A plastic clip holds a drone's folded carbon arm during transport. Bare plastic would chafe the tube, so the clip needs a soft lining.

Requirements, from the clip's jaw axis:
- Jaw: 33 mm inside radius, 14 mm wide, wrapping 240°, open on one side.
- Tube: 50 mm outside diameter. It lies at 16.5° to the jaw's axis, not in line with it.
- The tube must sit without rattling, and be pushed in and pulled out through the mouth by hand several times a day.
- Glued in; nothing may stick out past the jaw's sides.
- Rain, sunlight, dust and farm chemicals.
- We need 1000 a year.

The slant decides the shape. In a straight bore the tube would bear on two edges only. So the bore is 25.6 mm in radius at the middle and widens at 16.5° to 27.4 mm at both faces. Seen across the jaw, the slanted tube stands 25 / cos 16.5° = 26.1 mm from the axis. It therefore presses about 0.5 mm into the rubber along a full half width, instead of at an edge.

EPDM stands up to weather and sunlight. It also takes fertiliser and water-based sprays, but oils and solvent-based concentrates swell it, so splashes of those must be wiped off. A bore that widens both ways can't be cut from sheet, so the liner is moulded. It fills the jaw's 33 mm radius over the same 240° and is 12 mm wide, 1 mm inside the jaw at each face. The tube leans toward one lip, which makes it 52.1 mm across at the mouth, where the rubber's ends stand 2 × 25.6 × sin 60° = 44.3 mm apart. So each side must give 3.9 mm as the tube snaps through. That is over half of the 7.4 mm of rubber at the middle, so the jaw's plastic lips must spring outward too.

CAD program (CadQuery, mm):

```python
"""Clip liner, drawn where it lies in its clip: the jaw's axis runs along z through x = 160, y = 121, and z = 0 is the middle of its width."""

import math
import cadquery as cq

JAW_R = 33
JAW_WRAP = 120
JAW_TURN = 7
LINER_R, LINER_W, LINER_SLANT = 25.6, 12, 16.5  # the liner's bore widens both ways, since the folded tube crosses it at this slant
Z = cq.Vector(0, 0, 1)


def sin(degrees):
    return math.sin(math.radians(degrees))


def cos(degrees):
    return math.cos(math.radians(degrees))


def tan(degrees):
    return math.tan(math.radians(degrees))


JAW = (160, 121)


def at_jaw(radius, angle):
    """A point of a clip's sketch, round its jaw; 0 degrees is the back of the jaw."""
    return JAW[0] - radius * cos(angle + JAW_TURN), JAW[1] - radius * sin(angle + JAW_TURN)


mouth = cq.Vector(*at_jaw(1, -JAW_WRAP)) - cq.Vector(*JAW)
edge = LINER_R + LINER_W / 2 * tan(LINER_SLANT)
liner = (
    cq.Workplane(cq.Plane(origin=(*JAW, 0), xDir=mouth, normal=mouth.cross(Z)))
    .polyline([(JAW_R, LINER_W / 2), (edge, LINER_W / 2), (LINER_R, 0), (edge, -LINER_W / 2), (JAW_R, -LINER_W / 2)])
    .close()
    .revolve(2 * JAW_WRAP, (0, 0, 0), (0, 1, 0))
)

result = liner
```
